An operator's platform stands on levelling feet, one under each corner of its two welded frames. This part joins foot and frame.

1. The frame's corner is a mitre of two tubes, 75 mm wide with thin walls, and their undersides are level. Measure from the corner's two outer faces.
2. The foot's M16 stud stands 47 mm from both faces and may rise into the tube.
3. The stud turns to set the height. It has no locknut: a nylon patch on its thread keeps it set, and all its grip must come from this part.
4. Worst load on one foot: 5 kN, downward.
5. The part may not project beyond the outer faces.
6. All four corners of a frame take the same part.

320 are needed a year.

A thin tube wall can't hold an M16 thread, so the thread goes into a thick plate of S235 that is welded under the corner.

It is 15 mm thick. That gives the stud as much thread as a standard M16 nut, which is 14.8 mm high, and it is stiff as well: between tube walls 75 mm apart, 5 kN bends it to 5,000 x 75/4 / 3,900 = 24 MPa.

At 120 mm square, the plate reaches 45 mm past the tubes' width along both arms of the corner and ties the mitre together. The thread lies 47 mm from two edges. The plate is thus symmetrical about its diagonal, and fits all four corners by turning.

Plasma cutting suits plain 15 mm plate, and leaves only the M16 hole to drill and tap. The corners are rounded by 3 mm.

The part in FreeCAD (millimetres):

```python
"""Deck foot plate.

The origin is on the stud's axis, in the top face, which is welded to the tubes.
The corner's outer faces are at x = -47 and y = -47.
"""

import FreeCAD as App
import Part
from FreeCAD import Vector

DECK_PAD = 120
DECK_PAD_T = 15
DECK_FOOT_IN = 47

plate = Part.makeBox(DECK_PAD, DECK_PAD, DECK_PAD_T, Vector(-DECK_FOOT_IN, -DECK_FOOT_IN, -DECK_PAD_T))
corners = [e for e in plate.Edges if abs(e.BoundBox.ZLength - DECK_PAD_T) < 0.01]
plate = plate.makeFillet(3, corners)
plate = plate.cut(Part.makeCylinder(16 / 2, DECK_PAD_T, Vector(0, 0, -DECK_PAD_T)))

result = plate
Part.show(result)
```
